Inner length of an arm that carries a feeler wheel, with which a cart senses the pallet beside it.

- **Datum:** the point on the arm's line nearest the steering axis; distances run outward along that line.
- **Inner neighbour:** a 9.5 mm steel plate lies on top of the arm and ends about 315 mm out. It has 11 mm holes at 170 and 290 mm for M10 bolts.
- Each bolt runs in a steel sleeve, 15.9 mm outside and as tall as the arm.
- **Outer neighbour:** the next length starts at 415 mm and rises at 30°. It takes its section from this piece.
- **Load:** 424 N sideways at the feeler, 790 mm out, if the arm is caught while driving.
- Number needed: 150 a year.

The arm is bent sideways far more than up and down, so I lay a box section flat: 50.8 mm wide, 25.4 mm high, 3 mm wall. At the outer bolt the load makes 424 N x 500 mm = 212 Nm, and the stress is about 45 MPa.

S235 section can be sawn and welded without further treatment. The inner end is cut square, 40 mm inside the first bolt. The outer end is mitred at 15°, half of the 30° knee, so both tubes meet on equal faces. On its middle line the piece is 285 mm long.

Two 16 mm holes go through both walls, 120 mm apart. They take the bolt sleeves, which are welded in so that the M10 bolts can be drawn up without crushing the tube.

CAD program (CadQuery, mm):

```python
"""Arm root. The origin lies on the tube's middle line at its inner end, 130 mm outward of the brief's datum; x runs outward, z up."""

import math
import cadquery as cq

ARM, ARM_WALL, ARM_R = (50.8, 25.4), 3, 4.5
ARM_ROOT, ARM_KNEE, ARM_SLOPE = 130, 415, 30
ARM_BOLTS = (170, 290)


def box_tube(w, h, wall, r, start, length):
    outer = cq.Sketch().rect(w, h).vertices().fillet(r)
    inner = cq.Sketch().rect(w - 2 * wall, h - 2 * wall).vertices().fillet(r - wall)
    plane = cq.Workplane("YZ", origin=(start, 0, 0))
    bore = plane.placeSketch(inner).extrude(length)
    return plane.placeSketch(outer).extrude(length).cut(bore)


def arm_tube(length, mitres):
    """A length of the arm's tube along x, measured on its middle line, with the mitre at each end in degrees."""
    lean = [math.tan(math.radians(m)) * ARM[1] for m in mitres]
    side = (
        cq.Workplane("XZ")
        .polyline([(-lean[0], -ARM[1]), (length - lean[1], -ARM[1]), (length + lean[1], ARM[1]), (lean[0], ARM[1])])
        .close()
        .extrude(ARM[0], both=True)
    )
    return box_tube(*ARM, ARM_WALL, ARM_R, -ARM[1], length + 2 * ARM[1]).intersect(side)


tube = arm_tube(ARM_KNEE - ARM_ROOT, (0, -ARM_SLOPE / 2))
holes = (
    cq.Workplane("XY")
    .pushPoints([(r - ARM_ROOT, 0) for r in ARM_BOLTS])
    .circle(16 / 2)
    .extrude(ARM[1], both=True)
)

result = tube.cut(holes)
```
